- Hinge pin that lets a lifting suit's leg arm swing sideways in a fork at the hip.
- All depths run from the fork's outer face, where the pin goes in.
- Two polymer bushes, bore 8.03 mm, lie at depths 1.5 to 9 and 26.2 to 33.7. The outer lug's hole is 10 mm; the hole ends blind at 36.2.
- Between them sits the arm's eye, 17 mm wide, bored 8 mm. The pin must turn with it: an M4 set screw reaches the pin at depth 17.6.
- A cover's rib stands 3 mm outside the fork.
- Load: 34 N m across the pin's axis, pulsating with each lift.
- Swing: 40° in all. Rain and sweat; no grease.
- It must pull out for repair after years of use.
- 300 a year.

The 34 N m reaches the bushes as a couple on 24.7 mm, about 1,380 N each, or 23 MPa on 8 × 7.5 mm. If the eye's pressure is taken as two forces 5.7 mm off its middle, the bending stress in the pin is 1,380 × 6.7 / 49.5 = 187 MPa. Stainless 420 bears that, but the salt in sweat pits it, and rust would wear the bushes and jam the pin in the eye. So the pin is made of stainless 17-4PH in condition H1150: that yields at about 720 MPa, and resists rain and sweat about as well as 304.

The pin is turned from bar to 7.96 mm and is 34.7 mm long under its head. That passes the far bush by 1 mm and stays 1.5 mm off the blind end. The head, 12 × 2 mm, can't enter the lug's 10 mm hole, and clears the rib by 1 mm.

At mid-length a waist of 7.2 mm, 4 mm wide, takes the set screw. The burr that the screw raises stays below the full diameter, so the pin still draws out through the bush. The waist lies where the bending moment passes through zero.

A plain head would leave nothing to pull the pin by: it lies flat on the fork with a rim of only 2 mm, and the blind hole lets nobody drive the pin out from behind. So the head has an M4 thread on its axis, 8 mm deep in a hole drilled 10 mm deep. Once the cover is off and the set screw is backed out two turns, clear of the waist, a long M4 screw draws the pin out, by a nut turned against a drilled plate on a sleeve that stands on the fork round the head. The drill's point ends at depth 9, short of the greatest bending at 11.9.

The part in CadQuery (millimetres):

```python
"""Swing pin, of stainless 17-4PH H1150. z = 0 is the fork's outer face: the head stands above it, and depths run toward -z."""

import math
import cadquery as cq

PIVOT_R = 131
LEAD_IN = 0.4  # chamfer on the head's rim and the pin's tip
FORK_GAP = 19.2
LUG_T = 8
PIN_D = 8
PIN_HEAD = (12, 2)
PIN_WAIST = (7.2, 4)
PULL_THREAD = (4, 8)  # M4 in the head, to draw the pin out by; drawn at the thread's full diameter
PULL_DRILL = (3.3, 10)

NEAR_LUG, FAR_LUG = PIVOT_R - FORK_GAP / 2 - LUG_T, PIVOT_R + FORK_GAP / 2 + LUG_T
PIN_L = FAR_LUG - NEAR_LUG - 0.5
THREAD_END, DRILL_END = PIN_HEAD[1] - PULL_THREAD[1], PIN_HEAD[1] - PULL_DRILL[1]
PULL = [(0, PIN_HEAD[1]), (PULL_THREAD[0] / 2, PIN_HEAD[1]), (PULL_THREAD[0] / 2, THREAD_END), (PULL_DRILL[0] / 2, THREAD_END), (PULL_DRILL[0] / 2, DRILL_END),
        (0, DRILL_END - PULL_DRILL[0] / 2 / math.tan(math.radians(59)))]  # the drill's point

head = cq.Workplane("XY").circle(PIN_HEAD[0] / 2).extrude(PIN_HEAD[1]).faces(">Z").chamfer(LEAD_IN)
shank = cq.Workplane("XY").circle(PIN_D / 2 - 0.02).extrude(-PIN_L).faces("<Z").chamfer(LEAD_IN)

# the set screw's mark stays clear of the bushes
waist = (
    cq.Workplane("XY", origin=(0, 0, PIVOT_R - FAR_LUG - PIN_WAIST[1] / 2))
    .circle(PIN_D)
    .circle(PIN_WAIST[0] / 2)
    .extrude(PIN_WAIST[1])
)
pull = cq.Workplane("XZ").polyline(PULL).close().revolve(360, (0, 0, 0), (0, 1, 0))

result = head.union(shank).cut(waist).cut(pull)
```
